- Closes a tall opening in the tower of a hospital robot from behind, as a grey accent panel. Speech comes out through it.
- Datum: the upright axis of the tower's corner; angles from straight ahead, heights from the floor.
- Shell: 3 mm ABS. Its inner face is a cylinder of R212, which runs on as a flat flank from 88°.
- The opening reaches from about 53° to 37 mm along the flat, and from 437 to 856 mm up.
- A 57 mm speaker sits behind the panel at 73°, 494 mm up, in a round mount with a 54 mm bore, which the panel carries.
- Hands press on it; wiped daily with disinfectant.
- 150 a year.

Seen from outside this is a recessed surface, so it only has to follow the shell's inner face and overlap the opening. A 2 mm ABS sheet is cut flat with its grille, then bent hot over a form. It bonds to the shell, which is also ABS, with acrylic adhesive.

The bend matches the shell: an outer radius of 211.9 mm leaves 0.1 mm for glue. It covers 40° of the corner and runs 46 mm on along the flat flank. In height it spans 428 to 868 mm, a lap of 9 mm below and 12 mm above the opening.

The grille has 55 holes of 3 mm at 7 mm pitch, all centred within a 26 mm radius, so they stay inside the mount's bore. They open about 17% of that area, and each is too small for a finger. Cutting them while the sheet is flat avoids drilling a curved face.

The part in FreeCAD (millimetres):

```python
"""Left insert. The origin is on the floor between the robot's drive wheels, and the nose points to -y; the upright axis of the tower's corner stands at x 42.5, y -273.6."""

import FreeCAD as App
import Part
from FreeCAD import Vector
from math import cos, degrees, radians, sin

NOSE = -500
WALL, GLUE = 3, 0.1
NOSE_R = 300
CORNER_R = 215
NOSE_ANGLE = 30
SIDE_DRAFT = 2
NOSE_CY = NOSE + NOSE_R
CORNER_X = (NOSE_R - CORNER_R) * sin(radians(NOSE_ANGLE))
CORNER_Y = NOSE_CY - (NOSE_R - CORNER_R) * cos(radians(NOSE_ANGLE))
INSERT_T, INSERT_Z0, INSERT_Z1, INSERT_ANGLE, INSERT_FLAT = 2, 428, 868, 48, 46
SPEAKER_ANGLE, SPEAKER_Z, GRILLE_HOLE, GRILLE_PITCH, GRILLE_R = 73, 494, 3, 7, 26


def corner_point(angle, inset=0):
    r = CORNER_R - inset
    return (CORNER_X + r * sin(radians(angle)), CORNER_Y - r * cos(radians(angle)))


def outward(x, y, z, angle):
    """A place on the skin: its z points out of the body, its y up."""
    return App.Placement(Vector(x, y, z), App.Rotation(Vector(0, 0, 1), angle) * App.Rotation(Vector(1, 0, 0), 90))


def on_corner(side, angle, z, inset=0):
    x, y = corner_point(angle, inset)
    return outward(side * x, y, z, side * angle)


def bore(piece, places, d):
    """Holes in the piece, through a wall at each place."""
    hole = Part.makeCylinder(d / 2, 24, Vector(0, 0, -12))
    return piece.cut([hole.transformed(place.toMatrix()) for place in places])


GRILLE = [(u, v) for j in range(-5, 6) for i in range(-5, 6) for u, v in [((i + j % 2 / 2) * GRILLE_PITCH, j * GRILLE_PITCH * sin(radians(60)))] if u * u + v * v < GRILLE_R**2]
side = 1

mid_r = CORNER_R - WALL - GLUE - INSERT_T / 2
start_angle = 90 - SIDE_DRAFT
start = on_corner(side, start_angle, INSERT_Z0, CORNER_R - mid_r)
angles = (INSERT_ANGLE, (INSERT_ANGLE + start_angle) / 2, start_angle)
outer = [on_corner(side, a, INSERT_Z0, WALL + GLUE).Base for a in angles]
inner = [on_corner(side, a, INSERT_Z0, WALL + GLUE + INSERT_T).Base for a in angles]
flat_outer = start.multVec(Vector(side * INSERT_FLAT, 0, INSERT_T / 2))
flat_inner = start.multVec(Vector(side * INSERT_FLAT, 0, -INSERT_T / 2))

strip = Part.Wire([
    Part.Arc(*outer).toShape(),
    Part.LineSegment(outer[-1], flat_outer).toShape(),
    Part.LineSegment(flat_outer, flat_inner).toShape(),
    Part.LineSegment(flat_inner, inner[-1]).toShape(),
    Part.Arc(*reversed(inner)).toShape(),
    Part.LineSegment(inner[0], outer[0]).toShape(),
])
panel = Part.Face(strip).extrude(Vector(0, 0, INSERT_Z1 - INSERT_Z0))

result = bore(panel, [on_corner(side, SPEAKER_ANGLE + degrees(u / mid_r), SPEAKER_Z + v) for u, v in GRILLE], GRILLE_HOLE)
Part.show(result)
```
